Behind a crane motor's rotor sits a spring-set brake. This part closes the motor, carries the rear bearing and takes the brake. Zero is its seat in the motor frame; positive is outward.
- Frame: 137 H7 recess, 3 mm deep; four M5 threads on 64.5 mm radius.
- Bearing 6202: -39 to -28 mm, outer ring held both ways.
- Brake disc: its lining, 48 to 72 mm across, presses at -21 mm with 74 N and rubs there at each stop. Its 22 mm hub reaches -23 mm.
- Armature: 91.2 mm across, sliding outside the disc.
- Magnet: 91.9 mm pilot, seated on shims at 12 mm; four M5 screws on 51 mm radius.
- Magnet leads: a 3 mm sleeve from 8 mm, at the pilot's edge, to a hole in the frame's side at -40 mm. Both ends lie on the same side, midway between two screws of either circle. They must touch nothing that turns.
- Winding head: 83 to 112 mm across, up to -35 mm. The rotor ends at -47 mm.
- IP54, dusty workshops, 3,000 a year.

Grey iron can serve as the friction face itself, so the brake needs no separate plate. The shield is sand cast with a cored inside, then turned.

It is a cup. A 92 mm pocket holds disc and armature, centres the magnet's pilot and ends in the flat friction face at -21 mm. The floor is 7 mm thick and stays 7 mm clear of the winding head. From it a 46 mm hub reaches to -44 mm inside that head, so the bearing adds less length. The ring sits between a shoulder and a circlip groove. The 29 mm hole in the floor forms that shoulder and clears the disc's hub by 3.5 mm all round.

The cup's wall is 10 mm thick, which leaves 2.5 mm of iron inside the magnet's M5 threads. It also has room for a 5.5 mm duct for the leads, which keeps them away from the disc. Slots at both ends of the duct, 6 mm wide, give the leads room to bend.

CAD program (CadQuery, mm):

```python
"""Rear shield."""

import math
import cadquery as cq

SAND_STOCK = 2
CAST_R = 3
PILOT_PLAY = 0.02
JOINT_X = 53
GASKET_GAP = 0.5
REAR_X = JOINT_X + GASKET_GAP
PAD_H = 22.5
FRAME_X = REAR_X + PAD_H
FRAME_L = 137
REGISTER_D = 137
REGISTER_L = 3
SHIELD_BOLT_R = 64.5
B6202 = (15, 35, 11)
B6202_X = 171
CLIP = {15: (14.3, 1.1, 1, 2.2, 3.6), 22: (21, 1.3, 1.2, 2.8, 4.2), 25: (23.9, 1.3, 1.2, 3, 4.4), 35: (37, 1.6, 1.5, 3.4, 5.4), 52: (55, 2.15, 2, 4.7, 6.7)}
SHIELD_X = FRAME_X + FRAME_L - REGISTER_L
SHIELD_R, SHIELD_T, SEAM = 71.5, 12, 0.3
CUP_R, CUP_BORE, CUP_DEPTH, FLOOR_T, SHIELD_HUB_R, SHIELD_HUB_L, SHIELD_HOLE = 56, 92, 21, 7, 23, 44, 29
DUCT_R, DUCT_WAY, DUCT_D = 50.5, 180, 5.5  # the coil's leads run inside the cup's wall, in line with the hole in the frame's side
MOUTH_W, MOUTH_L, MOUTH_DEPTH, EXIT_DEPTH = 6, 9, 14, 10  # room for their bends at both ends of the duct
MAGNET_BOLT_R = 51
TAP_DRILL, CLEAR = {4: 3.3, 5: 4.2, 6: 5, 8: 6.8, 12: 10.2, 16: 14.5}, {4: 4.5, 5: 5.5, 6: 6.6, 8: 9}
THREAD_L, DRILL_L = {4: 9, 5: 12, 6: 11, 8: 13}, {4: 11.5, 5: 14.5, 6: 13.5, 8: 15.5}  # blind holes


def tan(degrees):
    return math.tan(math.radians(degrees))


def polar(r, degrees):
    return r * math.cos(math.radians(degrees)), r * math.sin(math.radians(degrees))


def turned(*corners):
    """A solid of revolution about z through corners (diameter, z), or (diameter, z, corner radius)."""
    points = [(c[0] / 2, c[1]) for c in corners]
    section = cq.Sketch().polygon([*points, points[0]])
    for d, z, r in (c for c in corners if len(c) == 3):
        section = section.reset().vertices(cq.selectors.NearestToPointSelector((d / 2, z, 0))).fillet(r)
    return cq.Workplane("XZ").placeSketch(section.reset()).revolve(360, (0, 0, 0), (0, 1, 0))


def tapped(m):
    """A hole from z = 0 downward that ends in a drill's point; it is drilled narrower and deeper than its thread."""
    drill, depth = TAP_DRILL[m], DRILL_L[m]
    return turned((0, 0), (m, 0), (m, -THREAD_L[m]), (drill, -THREAD_L[m]), (drill, -depth), (0, -depth - drill / 2 * tan(20)))


def groove(d, z):
    """The corners of the groove for a circlip that bears on a face at z and lies below it."""
    floor, width = CLIP[d][:2]
    return [(d, z), (floor, z), (floor, z - width), (d, z - width)]


def shield_skin():
    """The outside as cast."""
    s, floor, cup, hub = SAND_STOCK, -CUP_DEPTH - FLOOR_T, 2 * CUP_R, 2 * SHIELD_HUB_R
    return [(hub, -SHIELD_HUB_L - s), (hub + 1, floor, CAST_R), (cup, floor, CAST_R), (cup + 1, -s, 1.5), (2 * (SHIELD_R + s) + 0.6, -s), (2 * (SHIELD_R + s), SHIELD_T + s)]


def shield_hollow():
    """The inside, as the core leaves it."""
    s = SAND_STOCK
    return [(CUP_BORE - 2 * s, SHIELD_T + s), (CUP_BORE - 2 * s - 2, s - CUP_DEPTH, CAST_R), (SHIELD_HOLE - 2 * s, s - CUP_DEPTH), (SHIELD_HOLE - 2 * s - 1, -SHIELD_HUB_L - s)]


def shield_profile():
    """The turned faces: register, rim, pocket with the friction face, and the housing seat of bearing 6202."""
    seat, z, step = B6202[1], B6202_X - SHIELD_X, REGISTER_L + SEAM
    return ([(2 * CUP_R + 4, 0), (REGISTER_D - 1, 0), (REGISTER_D - PILOT_PLAY, 0.5), (REGISTER_D - PILOT_PLAY, step), (2 * SHIELD_R - 1, step), (2 * SHIELD_R, step + 0.5)],
            [(2 * SHIELD_R, SHIELD_T - 1), (2 * SHIELD_R - 2, SHIELD_T)],
            [(CUP_BORE + 1, SHIELD_T), (CUP_BORE, SHIELD_T - 0.5), (CUP_BORE, -CUP_DEPTH), (SHIELD_HOLE, -CUP_DEPTH)],
            [(SHIELD_HOLE, z + B6202[2]), (seat, z + B6202[2]), *groove(seat, z), (seat, 0.5 - SHIELD_HUB_L), (seat + 1, -SHIELD_HUB_L)])


register, rim, pocket, seat = shield_profile()
shield = turned(*shield_skin(), *shield_hollow()).intersect(
    turned((register[0][0], -SHIELD_HUB_L), *register, *rim, *pocket, *seat)
)

shield = shield.cut(
    cq.Workplane("XY").polarArray(SHIELD_BOLT_R, 45, 360, 4).circle(CLEAR[5] / 2).extrude(SHIELD_T)
)

magnet_hole = tapped(5).val()
shield = shield.cut(
    cq.Workplane("XY", origin=(0, 0, SHIELD_T))
    .polarArray(MAGNET_BOLT_R, 45, 360, 4)
    .eachpoint(lambda at: magnet_hole.moved(at), True)
)

shield = shield.cut(
    cq.Workplane("XY").center(*polar(DUCT_R, DUCT_WAY)).circle(DUCT_D / 2).extrude(SHIELD_HUB_L, both=True)
)
for z, way, depth in ((SHIELD_T, -1, MOUTH_DEPTH), (-CUP_DEPTH - FLOOR_T, 1, EXIT_DEPTH)):  # the duct opens inward to the magnet, and outward before the winding
    shield = shield.cut(
        cq.Workplane("XY", origin=(0, 0, z))
        .center(*polar(DUCT_R + way * MOUTH_L / 2, DUCT_WAY))
        .slot2D(MOUTH_L + MOUTH_W, MOUTH_W, DUCT_WAY)
        .extrude(way * depth)
    )

result = shield
```
